A small shutter keeps film off a vacuum chamber's window. The user turns it 60° with a knob outside; we need the shaft between the two, 20 a year.

Positions run along the shaft from the port's sealing face, outward positive. An O-ring, 6 × 2 mm, sits at +27.4 in a Ø9.1 seat. A plastic bush with a Ø6.04 bore fills +28.8 to +47.2, and a plate with a Ø6.5 hole covers it from +48 to +54. The knob starts at +54.1; its bore is Ø6 × 14 deep, with an M4 set screw at +59.5. Inside, a clamp of Ø6 bore grips from −74 to −84. The blade lies from −84 to −84.5, and its hole has a flat 2.45 mm off centre.

The knob's marks must always show where the blade stands. Air pushes the shaft inward with 0.1 × π/4 × 6² = 2.8 N. The shaft goes in from outside. Vacuum is 5 × 10⁻⁸ mbar.

The seal decides the surface: the rod is ground to Ø5.96 mm, so that the O-ring can slide on it without leaking. That leaves 0.08 mm of play in the bush and squeezes the ring by about a fifth.

The shaft is 147 mm long, from −85 to +62. It passes through the blade by 0.5 mm and reaches 7.9 mm into the knob.

Two flats, 2.4 mm off centre and on the same side, tie the knob's angle to the blade's. The inner one is only 1 mm long, since it just sets the blade's angle while the clamp carries the torque. The outer one runs from +50 to the end and takes the knob's set screw.

A groove of Ø5 at +47.2 holds an E-clip. It bears on the bush's end against the 2.8 N, and the cover plate keeps it from moving out. Groove and long flat stay outside the O-ring, even during assembly, so they cannot cut it. The inner end must pass the ring, whose bore in the seat is only 9.1 − 2 × 2 = 5.1 mm. A tip with merely broken edges, Ø5.66, could cut it, and so could a square step, 0.58 mm high, at the end of the short flat. So the tip is a cone at 20° to the axis, from Ø5 and 1.3 mm long, and the flat ends in a 20° ramp from −84 to −82.4, with their edges polished round. The cone leaves the flat 2.4 to 3.1 mm wide within the blade, and the clamp still has 8.4 mm of full rod to grip. 304L suits the vacuum.

CAD program (OpenSCAD, mm):

```openscad
// Viewport shaft.

$fn = 96;
eps = 0.01;

E_CLIP_T = 0.7;  // DIN 6799, for the 5 mm groove: thickness
RUN = 0.04;
KNOB_PORT_REACH = 222;
FEED_H = 48;
SHUTTER_SHAFT_D = 6;
SHAFT_FLAT = 2.4;
SHAFT_TOP = FEED_H + 14;
SHAFT_CLIP = 5;
FEED_CLIP_Z = FEED_H - 0.8;
BLADE_T = 1;
VIEW_BLADE_Y = 138;
TIP_D = 5;  // passes the O-ring's bore of 5.1
LEAD_IN = 20;  // degrees to the axis

// A turned disc with broken outer edges.
module disc(d, start, end, edge = 0.5) {
    r = d / 2;
    rotate_extrude()
        polygon([
            [0, start], [r - edge, start], [r, start + edge],
            [r, end - edge], [r - edge, end], [0, end]
        ]);
}

// For an E-clip that stands on z.
module clip_groove(groove, z) {
    translate([0, 0, z - 0.05])
        linear_extrude(E_CLIP_T + 0.05)
            difference() {
                circle(d = 2 * groove);
                circle(d = groove);
            }
}

module shaft_flat(x, start, end) {
    translate([x, -10, start])
        cube([4, 20, end - start]);
}

// Cuts the end at z to a cone that begins with diameter d.
module tip_cone(d, z) {
    run = 2;
    r = d / 2 + run * tan(LEAD_IN);
    rotate_extrude()
        polygon([[d / 2 - eps * tan(LEAD_IN), z - eps], [r, z - eps], [r, z + run]]);
}

// A flat that rises to the rod's surface in a ramp beyond its end.
module ramped_flat(x, start, end) {
    run = 4;
    top = x + run * tan(LEAD_IN);
    rotate([90, 0, 0])
        linear_extrude(20, center = true)
            polygon([[x, start], [top, start], [top, end + run], [x, end]]);
}

// Ground rod, z = 0 at the CF face; the blade lies so far inside, and a flat clocks it.
// Cone and ramp spare the O-ring; their edges are polished round.
module shutter_shaft(reach) {
    tip = -reach - BLADE_T;
    difference() {
        disc(SHUTTER_SHAFT_D - RUN, tip, SHAFT_TOP, edge = 0.15);
        clip_groove(SHAFT_CLIP, FEED_CLIP_Z);
        tip_cone(TIP_D, tip);
        ramped_flat(SHAFT_FLAT, tip - eps, -reach);
        shaft_flat(SHAFT_FLAT, FEED_H + 2, SHAFT_TOP + eps);
    }
}

shutter_shaft(KNOB_PORT_REACH - VIEW_BLADE_Y);
```
